Design the base of a table-top SCARA arm, 3,000 a year, for dry rooms. Datum: shoulder axis at table level.

- Bench: four M8, 75 mm either side, 50 ahead and 100 behind; two 6 mm dowels, 75 either side, 25 ahead.
- Top, at 165: a flange 135 across with a 96 mm spigot 6 deep, and eight M4 on a 123 circle, first at 22.5°.
- Inside: a 60 mm square motor on the axis, from 159 down to 61, and its wiring.
- Top, behind: an M32 conduit fitting at 135; two M10 screws for a stop pad at 86.5, 25 either side, into a tapped bar under the top.
- Rear, at 160: a plate 127 wide, from 1.5 to 165 high, on four M3, 59.7 either side at heights 5.5 and 161.2.
- Two M4 earth screws, reachable from the rear.

Loads: 98 N m of twist, 90 N m of tilt, and 12 kN on the stop pad, 82 mm from the axis, in a runaway.

The base has to hold a motor, take wiring from behind and carry the arm on its top. A box open to the rear does this, and the same opening lets a die's core out. At 3,000 a year a die pays, so it is cast in A380, drawn fore and aft with 0.6° of draft.

The column is 130 mm across, round in front, with a 6 mm wall at the axis and a 6.5 mm deck. In front, four of the flange's screws stand over the wall, where there is depth for 9.5 mm of M4 thread; the other four go through the deck behind, which is 6 to 8 mm thick there.

The foot is 170 by 226 mm and 11 thick. Its underside is hollowed 5 mm, but stays solid round the bolts and dowels. Two ribs on the floor end in bare, machined earth faces 140 mm behind the axis. Deck, foot and screw holes are machined, the rest is painted.

The model, in CadQuery:

```python
"""Base."""

import math
import cadquery as cq

STOCK = 0.5  # on the machined faces of die castings
CAST_FILLET = 1.2
PITCH = {3: 0.5, 4: 0.7, 5: 0.8, 6: 1.0, 8: 1.25, 10: 1.5}
CLEAR = {3: 3.4, 4: 4.5, 5: 5.5, 6: 6.6, 8: 9, 10: 10.5}


def polar(radius, angle, centre=(0, 0)):
    return centre[0] + radius * math.cos(math.radians(angle)), centre[1] + radius * math.sin(math.radians(angle))


def bolt_circle(d, count, start=0, centre=(0, 0)):
    return [polar(d / 2, start + 360 * k / count, centre) for k in range(count)]


def slope(angle):
    return math.tan(math.radians(angle))


COLUMN_R, COLLAR_R, COLLAR_Z, BASE_H = 65, 67.5, 145, 165
FOOT_W, FOOT_H, FOOT_FRONT, FOOT_CORNER, FOOT_BLEND = 170, 11, 66, 7, 4
RELIEF_W, RELIEF_H = 132, 1
BASE_REAR, BASE_DRAFT = 160, 0.6  # drawn fore and aft from the J1 axis
ROOM_R, ROOM_Z, ROOM_CORNER, SOLE_POCKET = 59, (10.5, 158.5), (2.5, 4.2), 5
FOOT_SQUARE, FOOT_MIDDLE = 150, 25  # four M8 mounting bolts
FOOT_HOLES = [(i * FOOT_SQUARE / 2, FOOT_MIDDLE + j * FOOT_SQUARE / 2) for i in (1, -1) for j in (1, -1)]
DOWEL_D, DOWEL_SLOT, DOWELS = 6, 2, [(i * FOOT_SQUARE / 2, -25) for i in (1, -1)]  # a 6 H7 hole and a slot
DECK_BORE, CONDUIT_AT = 96, (0, 135)
REAR_SCREWS = [(i * 59.7, z) for i in (1, -1) for z in (5.5, 161.2)]  # x, z
FLANGE_PCD = 123
FLANGE_SCREWS = bolt_circle(FLANGE_PCD, 8, 22.5)
BASE_EARTHS, EARTH_Y = [(46, 14.5), (0, 14.5)], 140  # the earth screws, in the ends of two ribs on the floor: x, z
EARTH_RIB, EARTH_GROOVE, EARTH_FACE = 8.4, 5, 10
J1_BUFFER_SCREWS = [(-25, 86.5), (25, 86.5)]
FITTING_THREAD = 32
THREAD_DEPTH = {3: 7, 4: 9.5, 5: 10.5, 10: 18.5}
ON_AXIS = [(0, 0)]


def bore(part, d, z0, z1, at=ON_AXIS, plane="XY"):
    return part.cut(cq.Workplane(plane).workplane(offset=z0).pushPoints(at).circle(d / 2).extrude(z1 - z0))


def tap_drill_depth(m):
    return THREAD_DEPTH[m] + 2 * PITCH[m]


def blind_thread(part, m, face, at, way=-1, plane="XY"):
    part = bore(part, m, face, face + way * THREAD_DEPTH[m], at, plane)
    return bore(part, m - PITCH[m], face, face + way * tap_drill_depth(m), at, plane)


def post(d, tip, root, at, draft):
    """A drafted core pin, d across at its tip."""
    length = abs(tip - root)
    way = math.copysign(1, tip - root)
    pin = cq.Solid.makeCone(d / 2 + length * slope(draft), d / 2, length, cq.Vector(0, 0, root), cq.Vector(0, 0, way))
    return cq.Workplane("XY").pushPoints(at).eachpoint(lambda loc: pin.moved(loc))


def polygon(plane, points):
    """An outline through (x, y) or (x, y, corner radius)."""
    corners = []
    for before, point, after in zip([points[-1], *points[:-1]], points, [*points[1:], points[0]]):
        p = cq.Vector(*point[:2])
        if len(point) == 2:
            corners.append([p])
            continue
        radius = point[2]
        u = (cq.Vector(*before[:2]) - p).normalized()
        v = (cq.Vector(*after[:2]) - p).normalized()
        half = u.getAngle(v) / 2
        reach = radius / math.tan(half)
        middle = (u + v).normalized() * (radius / math.sin(half) - radius)
        corners.append([p + u * reach, p + middle, p + v * reach])
    outline = plane.moveTo(corners[0][-1].x, corners[0][-1].y)
    for corner in corners[1:]:
        outline = outline.lineTo(corner[0].x, corner[0].y)
        if len(corner) == 3:
            outline = outline.threePointArc(corner[1], corner[2])
    if len(corners[0]) == 3:
        first = corners[0]
        outline = outline.lineTo(first[0].x, first[0].y).threePointArc(first[1], first[2])
    return outline.close()


def mirrored(half):
    return [*half, *[(-p[0], *p[1:]) for p in half[::-1]]]


def across(y):
    """The upright plane across the base at y."""
    return cq.Workplane("XZ", origin=(0, y, 0))


def turned(points, arc=360):
    return polygon(cq.Workplane("XZ"), points).revolve(arc, (0, 0, 0), (0, -1, 0))


def drafted(*outlines):
    """A ruled solid through the outlines."""
    return cq.Workplane(obj=cq.Solid.makeLoft([outline.val() for outline in outlines], True))


def column(half_section):
    """Round in front of the J1 axis, and drafted from there to the rear face."""
    half = half_section(0)
    front = turned([(0, half[0][1]), *half, (0, half[-1][1])], arc=180)
    rear = drafted(*[polygon(across(y), mirrored(half_section(y * slope(BASE_DRAFT)))) for y in (0, BASE_REAR)])
    return front.union(rear)


def deck_underside(y):
    return ROOM_Z[1] + y * slope(BASE_DRAFT)


def base_room():
    """What the core leaves: its bevelled corners take the screws of flange and rear plate"""
    (low, high), (a, b) = ROOM_Z, ROOM_CORNER
    room = column(lambda d: [(ROOM_R - a - 3 + d, low - 3 - d), (ROOM_R + d, low + a - d, 3), (ROOM_R + d, high - b + d, 3), (ROOM_R - b - 3 + d, high + 3 + d)])
    ends = (-COLUMN_R, BASE_REAR)
    side = [(y, ROOM_Z[0] - y * slope(BASE_DRAFT)) for y in ends] + [(y, deck_underside(y)) for y in ends[::-1]]
    room = room.intersect(cq.Workplane("YZ").polyline(side).close().extrude(COLUMN_R, both=True))
    for x, z in BASE_EARTHS:
        halves = [(y, EARTH_RIB / 2 + (EARTH_Y - y) * slope(BASE_DRAFT)) for y in (-COLUMN_R, EARTH_Y + STOCK)]
        room = room.cut(drafted(*[cq.Workplane("XZ", origin=(x, y, z / 2)).slot2D(z + 2 * r, 2 * r, 90) for y, r in halves]))
    return room


def sole_pocket():
    """The foot is hollow underneath, but for its rim and the bolt pads"""
    face = (
        cq.Sketch()
        .push([(0, (BASE_REAR - FOOT_FRONT) / 2)])
        .rect(FOOT_W - 12, BASE_REAR + FOOT_FRONT - 10)
        .reset()
        .push([(x + math.copysign(5, x), y) for x, y in FOOT_HOLES + DOWELS])
        .slot(10, 15, mode="s")
        .reset()
        .push([(x, BASE_REAR - 5) for x, _ in REAR_SCREWS[::2]])
        .slot(12, 7, angle=90, mode="s")
        .reset()
        .vertices("<X or >X")
        .fillet(1.5)
        .reset()
    )
    pocket = cq.Workplane("XY", origin=(0, 0, -1)).placeSketch(face).extrude(SOLE_POCKET + 1, taper=5)
    return pocket.faces(">Z").edges().fillet(CAST_FILLET / 2)


def earth_groove(x, z, inset):
    """Hollows an earth rib from the sole, up to its tapped end."""
    front, rear = EARTH_GROOVE / 2 - math.sqrt(ROOM_R**2 - x**2), EARTH_Y - 2 * THREAD_DEPTH[4]
    width = EARTH_GROOVE - 2 * inset
    return cq.Workplane("XY", origin=(x, (front + rear) / 2, z)).slot2D(rear - front + width, width, 90)


def base_casting():
    half, fore, aft = FOOT_W / 2, FOOT_FRONT * slope(BASE_DRAFT), BASE_REAR * slope(BASE_DRAFT)
    sections = [(y, half - d, FOOT_H - d) for y, d in ((-FOOT_FRONT, fore), (0, 0), (BASE_REAR, aft))]
    part = drafted(*[polygon(across(y), [(-w, 0), (w, 0), (w, h, 3), (-w, h, 3)]) for y, w, h in sections])
    corners = [(half - fore + 0.2, -FOOT_FRONT, FOOT_CORNER), (half + 1, 0), (half - aft + 0.2, BASE_REAR, FOOT_CORNER)]
    part = part.intersect(polygon(cq.Workplane("XY", origin=(0, 0, -1)), mirrored(corners)).extrude(FOOT_H + 2))
    toe = COLUMN_R + FOOT_BLEND + 1
    part = part.union(column(lambda d: [(toe - d, 0), (toe - d, FOOT_H - 0.9 - d), (COLUMN_R - d, FOOT_H - 0.9 - d, FOOT_BLEND), (COLUMN_R - d, BASE_H)]))
    part = part.cut(cq.Workplane("XY", origin=(0, -FOOT_FRONT - 10, -1)).rect(FOOT_W, 20).extrude(2 * FOOT_H + 1))
    part = part.union(turned([(0, COLLAR_Z - 10), (COLUMN_R - 1, COLLAR_Z - 10), (COLLAR_R, COLLAR_Z, 6), (COLLAR_R, BASE_H), (0, BASE_H)]))
    part = part.cut(base_room())
    relief = [(-RELIEF_W / 2 - 2, RELIEF_H - 2), (RELIEF_W / 2 + 2, RELIEF_H - 2), (RELIEF_W / 2, RELIEF_H), (-RELIEF_W / 2, RELIEF_H)]
    part = part.cut(cq.Workplane("XZ").polyline(relief).close().extrude(BASE_REAR + 1, both=True))
    part = part.cut(sole_pocket())
    for x, z in BASE_EARTHS:
        part = part.cut(drafted(earth_groove(x, SOLE_POCKET, 0), earth_groove(x, z, 0.5)))
    pockets = [p for k, p in enumerate(bolt_circle(FLANGE_PCD, 40, 22.5)) if k % 5 and p[1] < 20]
    part = part.cut(post(5, BASE_H - 6, BASE_H + 1, pockets, 3))
    return part.cut(post(FITTING_THREAD + 0.4, ROOM_Z[1] - 1, BASE_H + 1, [CONDUIT_AT], 2))


part = base_casting()
part = bore(part, DECK_BORE, ROOM_Z[1] - 1, BASE_H)
part = blind_thread(part, 4, BASE_H, FLANGE_SCREWS)
part = bore(part, CLEAR[10], ROOM_Z[1], BASE_H, J1_BUFFER_SCREWS)
part = bore(part, CLEAR[8], 0, FOOT_H, FOOT_HOLES)
part = bore(part, DOWEL_D, 0, FOOT_H, DOWELS[:1])
part = part.cut(cq.Workplane("XY").pushPoints(DOWELS[1:]).slot2D(DOWEL_SLOT + DOWEL_D, DOWEL_D).extrude(FOOT_H))
part = blind_thread(part, 3, -BASE_REAR, REAR_SCREWS, 1, "XZ")
part = bore(part, EARTH_FACE, -BASE_REAR, -EARTH_Y, BASE_EARTHS, "XZ")
part = blind_thread(part, 4, -EARTH_Y, BASE_EARTHS, 1, "XZ")

result = part
```
